On a rough-terrain vehicle a swinging suspension beam must be stopped before it overtravels. This part stands out of the beam and hits a polyurethane sleeve on the hull. Distances are from the vehicle's middle: hull side at 350 mm, sleeve from 362 to 418 mm, and a welded steel box beam from 430 to 500 mm with 4 mm walls. The part sits 380 mm from the beam's pivot. With the front wheel in the air the beam leans on it with 9.2 kN, and a blow may triple that. It lives in mud and stones; 100 a year.

The load hangs on a short cantilever: the middle of the sleeve is 40 mm from the beam's inner wall, so 9.2 kN gives 368 N m. On a 35 mm bar that is 87 MPa, and 262 MPa in a blow, inside S355. A 30 mm bar would reach 416 MPa and bend.

Plain round bar is enough. It is bright S355, faced to 146 mm and chamfered 0.8 mm at both ends, so turning is two short cuts. A round flank also meets the sleeve without an edge.

It runs from 358 to 504 mm. The inner end covers the whole sleeve and stays 8 mm off the hull. The outer end passes through both walls of the beam and stands 4 mm proud, which leaves a corner for a weld at each wall.

The model, in CadQuery:

```python
"""Striker. Stands out of the suspension beam, and meets the sleeve on the hull."""

import cadquery as cq

STRIKER_D = 35
STRIKER_STEPS = [(STRIKER_D, 358, 504)]

chamfer = 0.8  # lead-in chamfer on both ends

d, z0, z1 = STRIKER_STEPS[0]
striker = (
    cq.Workplane("XY", origin=(0, 0, z0))
    .circle(d / 2)
    .extrude(z1 - z0)
    .faces("<Z or >Z")
    .edges()
    .chamfer(chamfer)
)

result = striker
```
